An encoder rides on a motor shaft's tail in its own bearings. Something must stop its base from turning with the shaft, without backlash, yet let it follow the shaft's errors.

- Motion to follow: 0.05 mm of radial run-out, every turn, up to 6000 rpm; 0.5 mm along the axis, from fitting and heat.
- Housing side: two M3 threads at x ±31.5 mm from the axis, in pads 8 mm across.
- Encoder side: two M2.5 threads at y ±24.5 mm, in feet 5.6 mm across. The feet stand in the plane of the pads, give or take the thickness of your part.
- The base's hub, 25 mm in diameter, passes through the middle.
- Free room: 70.8 mm in diameter from the pads' plane up; below it 63 mm in diameter and 5.5 mm deep, inside a rim that ends level with the pads.
- The housing is warm from a brake, and little of that heat should reach the encoder.
- 8,000 a year.

Anything that slides has play, so I use one flat leaf that only bends: 0.3 mm spring strip, stainless 301, stamped complete in a progressive die.

It is a 42 mm square with a 28 mm hole for the hub. A slot 32 mm long beside each edge frees an arm 1.2 mm wide. The two arms along y carry the housing's tabs, the two along x the encoder's. Each arm is stiff along itself and gives across, so between them the pairs follow run-out in every direction but resist turning.

Either side of its 6.4 mm tab an arm has 12.8 mm to bend. Run-out of 0.05 mm gives 3 × 193,000 × 1.2 × 0.05 / 12.8² = 212 MPa. Half of the 0.5 mm axial travel, bending the 0.3 mm thickness, gives 265 MPa. Hard-rolled 301 bears both.

The tabs reach 69.4 mm across, inside the free room. The thin, narrow arms are also the only metal path for the brake's heat through the leaf.

The model, in build123d:

```python
"""Coupling. The encoder rides on the shaft's taper, and this leaf keeps its base from turning. Nothing slides, so it has no backlash.

Two arms along y are screwed to the housing and two along x to the base. Each is stiff along itself and gives across:
the leaf follows 0.05 of run-out and 0.5 of end play, and lets little of the brake's heat through."""

import math
from build123d import *

CLEARANCE = {2.5: 2.7, 3: 3.4, 4: 4.3}
COUPLING_SIDE, COUPLING_T, COUPLING_HOLE = 42, 0.3, 28
COUPLING_ARM, COUPLING_SLOT, COUPLING_TAB = 1.2, (32, 1.2), 6.4  # width of an arm; length and width of the slot that frees it; width of a tab
COUPLING_CIRCLE = 63
POST_CIRCLE = 49


def polar(radius, angle):
    return radius * math.cos(math.radians(angle)), radius * math.sin(math.radians(angle))


def circle_of(diameter, count, first):
    return [polar(diameter / 2, first + 360 * k / count) for k in range(count)]


COUPLING_SCREWS = circle_of(COUPLING_CIRCLE, 2, 0)
FEET = circle_of(POST_CIRCLE, 2, 90)
COUPLING_SLOT_R = COUPLING_SIDE / 2 - COUPLING_ARM - COUPLING_SLOT[1] / 2

with BuildPart() as leaf:
    with BuildSketch() as flat:
        RectangleRounded(COUPLING_SIDE, COUPLING_SIDE, 2)
        SlotCenterToCenter(COUPLING_CIRCLE, COUPLING_TAB)
        SlotCenterToCenter(POST_CIRCLE, COUPLING_TAB, rotation=90)
        fillet([corner for corner in flat.vertices() if math.dist(sorted((abs(corner.X), abs(corner.Y))), (COUPLING_TAB / 2, COUPLING_SIDE / 2)) < 0.01], 0.8)
        Circle(COUPLING_HOLE / 2, mode=Mode.SUBTRACT)
        with PolarLocations(COUPLING_SLOT_R, 4):
            SlotOverall(*COUPLING_SLOT, rotation=90, mode=Mode.SUBTRACT)
        with Locations(COUPLING_SCREWS):
            Circle(CLEARANCE[3] / 2, mode=Mode.SUBTRACT)
        with Locations(FEET):
            Circle(CLEARANCE[2.5] / 2, mode=Mode.SUBTRACT)
    extrude(amount=COUPLING_T)

result = leaf.part
```
